Four of these carry the motors of a quadcopter, each on its own half of a diagonal. Distances run outwards from the aircraft's centre.

- Two plates grip the arm from above and below, out to 67 mm. M3 bolts pass through at 58 mm, 5.5 mm to either side.
- An M3 screw that carries the circuit boards stands on the arm's line at 21.6 mm. The arm must come out without that screw being removed.
- Two other arms meet it at right angles, and one head-on.
- A 5.7 mm screw head stands at 28.6 mm, 13.1 mm off the arm's line, on the left of two arms and the right of two.
- The motor's axis is at 181.5 mm: four M3 screws on a 19 mm circle, at 45 degrees to the arm. A 5.7 mm screw head projects 0.45 mm below its foot. The motor is 35 mm across; the arm should take end-on knocks before it.
- Thrust is 25 N upwards; the motor should rise 2 mm at most.
- 20,000 a year.

The screw head beside the root leaves 10.2 mm and can be on either side, so the arm is 20 mm wide. At 6 mm thick, its bolt section carries 25 x 123.5 / (13.6 x 6² / 6) = 38 MPa.

I route it from phenolic laminate, which takes about 100 MPa but has only some 7 GPa. The motor rises 25 x 114.5³ / (3 x 7,000 x 360) = 5 mm, so the 2 mm limit is missed and this arm must not fly. Cut from carbon-epoxy of 50 GPa, the same shape rises 0.7 mm.

A 3.4 mm fork straddles the board screw, so the arm slides outwards. The root is mitred, with 0.35 mm between neighbours. The motor pad widens to 23 mm, with an 8 mm hole for the projecting head. Beyond it a narrow nose ends 20 mm past the axis, 2.5 mm outside the motor, and takes an end-on knock before it.

The part in CadQuery (millimetres):

```python
"""Arm."""

from math import cos, radians, sin, sqrt
import cadquery as cq

SIDES = (1, -1)
M3_CLEAR = 3.2
ARM_T = 6
DIAGONAL = 363
REACH = DIAGONAL / 2
ARM_W = 20
ROOT_START, ROOT_GAP = 5, 0.25  # the four mitred roots meet between the plates
FORK_W = 3.4  # the root is forked round its stack screw, so that an arm slides out with the boards in place
PAD_W, NOSE_W, NOSE_L = 23, 10, 20
BOLT_AT, BOLT_SPREAD = 58, 11
MOTOR_PCD, SHAFT_ROOM = 19, 8  # 19 mm motor foot, 4 x M3
STACK_PITCH = 30.5  # 30.5 mm flight stack


def polar(angle, along, across=0):
    """A point so far along a line at this angle, and so far to the left of it."""
    a = radians(angle)
    return along * cos(a) - across * sin(a), along * sin(a) + across * cos(a)


MOTOR_HOLES = [polar(45 + 90 * k, MOTOR_PCD / 2) for k in range(4)]


def plate(corners, thickness):
    """A plate from corners given as x, y and radius."""
    body = cq.Workplane("XY").polyline([c[:2] for c in corners]).close().extrude(thickness)
    for x, y, r in corners:
        body = body.edges("|Z").edges(cq.selectors.NearestToPointSelector((x, y, thickness / 2))).fillet(r)
    return body


half = [(STACK_PITCH / sqrt(2) + FORK_W / 2, FORK_W / 2, FORK_W / 2 - 0.1), (ROOT_START, FORK_W / 2, 1),
        (ROOT_START, ROOT_START - ROOT_GAP, 1), (ARM_W / 2 + ROOT_GAP, ARM_W / 2, 1), (REACH - 14, ARM_W / 2, 10), (REACH - 9, PAD_W / 2, 6),
        (REACH + 9, PAD_W / 2, 4), (REACH + 12, NOSE_W / 2 + 0.5, 2), (REACH + NOSE_L, NOSE_W / 2, 4)]
arm = (
    plate(half + [(x, -y, r) for x, y, r in reversed(half)], ARM_T)
    .faces(">Z").workplane(origin=(0, 0, ARM_T))
    .pushPoints([(BOLT_AT, s * BOLT_SPREAD / 2) for s in SIDES] + [(REACH + x, y) for x, y in MOTOR_HOLES])
    .hole(M3_CLEAR)
    .faces(">Z").workplane(origin=(0, 0, ARM_T))
    .pushPoints([(REACH, 0)])
    .hole(SHAFT_ROOM)
)

result = arm
```
